The upper half of a quadcopter's battery case is yours. Datum: centre of the case's front face at the joint with the tray; x to the left, y back, z up, mm.

The tray is 32.8 wide, runs to y 86.8, and has screw bosses at (±11.9, 3.2) and (0, 82.2), flush with the joint, for 1.4 × 4 screws with 2.7 heads. The lid follows the tray's outline: 1.2 bevels at the front corners, a groove in each flank, 1.35 deep from y 3.9 to 6.8 and running out at y 8.6, where the aircraft's latches hook in just below the joint, and a tail that narrows from y 78.8 to 27.6 wide at its end. The upper of two lithium pouch cells, 30 wide, fills y 10 to 76 up to z 6.2, and swells with age. An upright contact board at y 7.2 to 8.2 reaches z 7.3. It carries a USB Type-C socket, 8.94 × 3.26, which faces forward at z 1.9, and a charge lamp at x 2.2, y 6.4, which the owner must see.

The case slides into a passage 33.1 wide at its narrowest, with its roof at z 8.75. A key cuts off the passage's upper left corner along x + z = 23.6, so that the pack enters one way only. Expect rough handling outside the aircraft, and 60,000 a year.

The cell's swelling and the passage's roof set the height between them. With its top at z 8.6 and a 1.0 mm wall, the lid leaves 1.4 mm over the upper cell and still clears the roof by 0.15 mm.

It's injection moulded in flame-retardant PC-ABS, since it closes over lithium cells. A 45° bevel of 1.8 mm on the left edge alone passes the key with about 0.3 mm to spare. Any other corner strikes it.

The screws are only 4 mm long, so their heads sit deep, 1 mm above the joint, in 3 mm wells from the top. The front wells fill the case's corners and the rear one stands free. Left solid, those corners would be up to 3 mm thick beside 1.0 mm walls, and likely to sink or hold voids. So a pocket from the joint, up to 7.1 mm deep, cores each of them. It leaves about 1 mm round the well, at the outside and under the left edge's bevel, and 1.5 mm under the top. Where the well's surround runs into the front wall and the groove, about 2 mm remains, which may still show a faint sink. Ribs at both ends of the cell keep it in place, and the front pair also backs the contact board.

A notch in the front wall, open to the joint, drops over the USB socket, so the mould needs no slide for it. The charge lamp shows through a 1.1 mm hole in the top.

The part in CadQuery (millimetres):

```python
"""Battery lid, drawn in the aircraft's coordinates: the brief's datum lies at (0, PACK_FRONT, SEAM), which is (0, -32, 43.6)."""

import math
import cadquery as cq

THIN = 1.0
DRAFT = 0.6
PLAY = 0.1
THIN_CORNER = THIN / 2
THIN_ROOT = THIN / 4
SMALL_CLEAR = 1.7
SMALL_WELL = 3.0
SEAM = 43.6
TAIL = 54.8
PACK_HALF, PACK_FRONT, PACK_BOTTOM, PACK_TOP, PACK_KNEE, PACK_NOSE = 16.4, -32, 29.8, 52.2, 44.8, 1.2
PACK_KEY = 1.8  # a bevel on the lid's left edge only: the pack enters neither upside down nor back to front
CELL_L = 66
CELL_Y = -22
CELL_STOP = 12.2
PACK_SCREWS = [(11.9, -28.8), (-11.9, -28.8), (0, 50.2)]
CONTACT_Y = -24.8
USB_Z, USB_W, USB_H = 45.5, 8.94, 3.26  # USB Type-C receptacle
CHARGE_LAMP = (2.2, 8.3)  # on the contact board
LATCH_X = 18.9
LATCH_Y = -14
LATCH_HOOK = -13.8
LATCH_TIP = -3.45
CATCH_X, CATCH_Y = LATCH_X + LATCH_TIP - 0.4, LATCH_Y + LATCH_HOOK - 0.3  # the grooves in the pack's flanks, closed toward the cells
BOARD_T = 1.0


def lean(height):
    return abs(height) * math.tan(math.radians(DRAFT))


def whole(half):
    """The outline that is symmetric about x = 0."""
    return [*half, *((-x, y) for x, y in reversed(half))]


def oblong(x0, x1, y0, y1):
    return [(x0, y0), (x1, y0), (x1, y1), (x0, y1)]


def inset(points, by):
    """An anticlockwise outline with its edges moved inward."""
    lines = []
    for a, b in zip(points, points[1:] + points[:1]):
        nx, ny = (a[1] - b[1]) / math.dist(a, b), (b[0] - a[0]) / math.dist(a, b)
        lines.append((nx, ny, nx * a[0] + ny * a[1] + by))
    return [((c * e - f * b) / (a * e - b * d), (a * f - c * d) / (a * e - b * d)) for (a, b, c), (d, e, f) in zip(lines[-1:] + lines, lines)]


def rib(points, root, tip):
    """A rib or pocket with that outline at its root, drafted toward its tip."""
    a = [(x, y, root) for x, y in points]
    b = [(x, y, tip) for x, y in inset(points, lean(tip - root))]
    flanks = [[a[k - 1], a[k], b[k], b[k - 1]] for k in range(len(a))]
    faces = [cq.Face.makeFromWires(cq.Wire.makePolygon([cq.Vector(*p) for p in ring], close=True)) for ring in (a, *flanks, b)]
    return cq.Workplane(obj=cq.Solid.makeSolid(cq.Shell.makeShell(faces)))


def posts(places, d, root, tip):
    """Round bosses or wells, d across at the tip and wider at the root."""
    cone = cq.Solid.makeCone(d / 2 + lean(tip - root), d / 2, abs(tip - root), cq.Vector(0, 0, root), cq.Vector(0, 0, tip - root))
    return cq.Workplane("XY").pushPoints(places).eachpoint(cone)


def corners(body, inside=True):
    """A solid's sharp inside edges, or its sharp outside ones."""
    solid = body.solids().val()
    sides = [(face, face.Edges()) for face in solid.Faces()]
    found = []
    for edge in solid.Edges():
        met = [face for face, edges in sides if any(edge.isSame(e) for e in edges)]
        if len(met) != 2:
            continue
        middle = edge.positionAt(0.5)
        n1, n2 = (face.normalAt(middle) for face in met)
        # just beyond one face and behind the other, there is material only at an inside edge
        if n1.cross(n2).Length > 0.1 and solid.isInside(middle + (n1 - n2) * 0.01) == inside:
            found.append(edge)
    return found


def eased(room, radius):
    """A room with its outside edges rounded, but for those round its mouth at the seam."""
    edges = [edge for edge in corners(room, inside=False) if edge.Center().z > SEAM + 0.01]
    return room.newObject(edges).fillet(radius)


def pack_body(wall, z):
    """The battery case from the seam to the height z, or with wall the room inside. Its nose is chamfered all round, and its flanks step in for the latches."""
    nose, knee = PACK_FRONT + PACK_NOSE, [(CATCH_X, CATCH_Y + 2.9), (PACK_HALF, CATCH_Y + 4.7), (PACK_HALF, PACK_KNEE + 2), (13.8, TAIL)]
    lug = [(CATCH_X, PACK_FRONT)] if wall else [(PACK_HALF - PACK_NOSE, PACK_FRONT), (PACK_HALF, nose), (PACK_HALF, CATCH_Y), (CATCH_X, CATCH_Y)]
    side = [(nose - 5, PACK_BOTTOM + 5), (nose, PACK_BOTTOM), (PACK_KNEE, PACK_BOTTOM), (TAIL + 3, SEAM - 2.5), (TAIL + 3, PACK_TOP), (nose, PACK_TOP), (nose - 5, PACK_TOP - 5)]
    bevel = PACK_HALF + PACK_TOP - PACK_KEY
    section = [(-20, 20), (20, 20), (20, bevel - 20), (10, bevel - 10), (-20, bevel - 10)]
    return (
        rib(inset(whole(lug + knee), wall), SEAM, z)
        .intersect(cq.Workplane("YZ", origin=(-20, 0, 0)).polyline(inset(side, wall)).close().extrude(40))
        .intersect(cq.Workplane("XZ", origin=(0, 60, 0)).polyline(inset(section, wall)).close().extrude(120))
    )


def pack_half():
    """The bare lid: its square long edge is rounded, and so is every corner inside."""
    body = pack_body(0, PACK_TOP + 1).faces(">Z").edges("<X").filter(lambda edge: edge.Length() > CELL_L).fillet(THIN)
    return body.cut(eased(pack_body(THIN, PACK_TOP), THIN_CORNER))


def lid_bosses():
    """Round the screws' wells: the rear one stands free, the front ones fill their corners."""
    d = SMALL_WELL + 1.9
    (x, y), r = PACK_SCREWS[0], d / 2 + lean(PACK_TOP - SEAM)
    boss = (
        rib(oblong(x - r, PACK_HALF, PACK_FRONT, y + r), PACK_TOP, SEAM)
        .edges(cq.selectors.NearestToPointSelector((x - r, y + r, (SEAM + PACK_TOP) / 2)))
        .fillet(d / 2)
    )
    return boss.union(boss.mirror("YZ")).union(posts(PACK_SCREWS[2:], d, PACK_TOP, SEAM))


def corner_pockets():
    """Open at the joint, they core the filled front corners, and leave a wall round the wells and at the outside."""
    x, _ = PACK_SCREWS[0]
    corner = [(x - 0.4, PACK_FRONT), (PACK_HALF - PACK_NOSE, PACK_FRONT), (PACK_HALF, PACK_FRONT + PACK_NOSE), (PACK_HALF, CATCH_Y), (x + 2.3, CATCH_Y)]  # its slanting side touches the well
    pocket = eased(rib(inset(corner, THIN), SEAM, PACK_TOP - 1.5), THIN_ROOT)
    lowered = pack_body(0, PACK_TOP + 1).translate((0, 0, -1.4 * THIN))  # keeps the wall under the key's bevel, which slopes at 45 degrees
    return pocket.union(pocket.mirror("YZ")).intersect(lowered)


def cell_stops():
    """Ribs from the roof to the seam, at both ends of the cells. The front ones also back the contact board."""
    spans = ((CONTACT_Y + BOARD_T + 0.25, CELL_Y - 0.25), (CELL_Y + CELL_L + 0.25, CELL_Y + CELL_L + 0.25 + THIN))
    grow = lean(PACK_TOP - SEAM)
    front, rear = (rib(inset(oblong(CELL_STOP, PACK_HALF, *span), -grow), PACK_TOP, SEAM) for span in spans)
    stops = front.union(rear)
    return stops.union(stops.mirror("YZ"))


def usb_seat():
    half, top = USB_W / 2 + PLAY, USB_Z + USB_H / 2 + PLAY
    outline = whole([(half + 0.2, SEAM), (half, top - 0.9), (half - 0.9, top)])
    return cq.Workplane("XZ", origin=(0, PACK_FRONT + 1.7, 0)).polyline(outline).close().extrude(2.7)


def make_battery_lid():
    lid = pack_half().union(lid_bosses().union(cell_stops()).intersect(pack_body(THIN / 2, PACK_TOP)))
    lid = lid.newObject(corners(lid)).fillet(THIN_ROOT)
    lid = lid.cut(corner_pockets())
    bores = cq.Workplane("XY", origin=(0, 0, SEAM)).pushPoints(PACK_SCREWS).circle(SMALL_CLEAR / 2).extrude(PACK_TOP - SEAM)
    lid = lid.cut(posts(PACK_SCREWS, SMALL_WELL, PACK_TOP, SEAM + THIN)).cut(bores)
    lamp = cq.Workplane("XY", origin=(CHARGE_LAMP[0], CONTACT_Y - 0.8, PACK_TOP - 1.5)).circle(1.1 / 2).extrude(1.5)
    return lid.cut(usb_seat()).cut(lamp)  # the charge lamp shows through the hole


result = make_battery_lid()
```
